At the end of a robot's swinging track arm, this fixed axle carries the small wheel that the belt turns round, and it must slide to tension the belt. The arm is a 10 mm plate with a slot 20.1 mm wide and 32.1 mm long; measured inboard from the plate's inner face, two 15 × 32 × 9 bearings have their outer ends at 18 and 94 mm with a spacer between their inner rings, and outside the plate a sliding block has a 10.2 mm hole for a clamping screw. If the robot lands on one wheel, 677 N acts 56 mm from the plate, among grit and water, and the shop makes two a year.

The axle hangs from one side, so bending decides. It is worst where the 15 mm journal meets its shoulder, 18 mm from the plate: 677 × 38 = 25.7 N m, or 78 MPa. Steel C45 carries that easily and holds threads at both ends. Bare, it would rust in the water and seize in the slot, so it is zinc plated; the journal's and the neck's diameters are those after plating.

A 34 mm flange, 6 mm thick, lies on the plate and takes the moment. Beyond it a 20 mm neck slides in the slot. The neck is 9.5 mm long, half a millimetre less than the plate, so the M10 screw in its end clamps the plate between the flange and the sliding block.

On the other side a 20 mm shoulder stops the first bearing. The journal ends 0.3 mm short of the second one's outer face, so a washer under an M6 screw presses the inner rings and spacer together. The journal is 0.01 mm under size, for bearings that slide on.

CAD program (CadQuery, mm):

```python
"""Tip axle."""

import cadquery as cq

PITCH = {2.5: 0.45, 3: 0.5, 4: 0.7, 5: 0.8, 6: 1, 8: 1.25, 10: 1.5}  # ISO metric coarse
CORE = {2.5: 2.05, 3: 2.5, 4: 3.3, 5: 4.2, 6: 5, 8: 6.8, 10: 8.5}  # tap drills
LEAD_IN = 0.5  # chamfer on turned edges
SEAT = 0.01  # comes off a shaft that carries a bearing whose outer ring turns
FLIPPER_X = 299
TIP_BEARING = (15, 32, 9)  # 6002
PLATE_X = 355
PLATE_T = 10
TIP_HUB_HALF = 38
TIP_NECK = 20


def tapped(body, face, d, depth):
    """Blind threads, with the tap drill's room below them."""
    return body.faces(face).workplane(origin=(0, 0, 0)).cboreHole(CORE[d], d, depth, depth + 3 * PITCH[d])


def turned(d, start, end):
    """A round step from z = start to z = end."""
    return cq.Workplane("XY", origin=(0, 0, start)).circle(d / 2).extrude(end - start)


TIP_AXLE_IN = FLIPPER_X - TIP_HUB_HALF - PLATE_X  # the tip wheel's inner end, from the plate
TIP_NECK_END = PLATE_T - 0.5


def make_tip_axle():
    """z = 0 on the plate's inner face. Its neck slides in the plate's slot."""
    shoulder = TIP_AXLE_IN + 2 * TIP_HUB_HALF
    shaft = turned(TIP_BEARING[0] - SEAT, TIP_AXLE_IN + 0.3, shoulder).faces("<Z").edges().chamfer(LEAD_IN)
    spacer = turned(TIP_NECK, shoulder, -6).faces("<Z").edges().chamfer(LEAD_IN)
    flange = turned(34, -6, 0).faces("<Z or >Z").edges().chamfer(LEAD_IN)
    neck = turned(TIP_NECK, 0, TIP_NECK_END).faces(">Z").edges().chamfer(LEAD_IN)
    axle = shaft.union(spacer).union(flange).union(neck)
    axle = tapped(axle, "<Z", 6, 14)
    return tapped(axle, ">Z", 10, 16)


result = make_tip_axle()
```
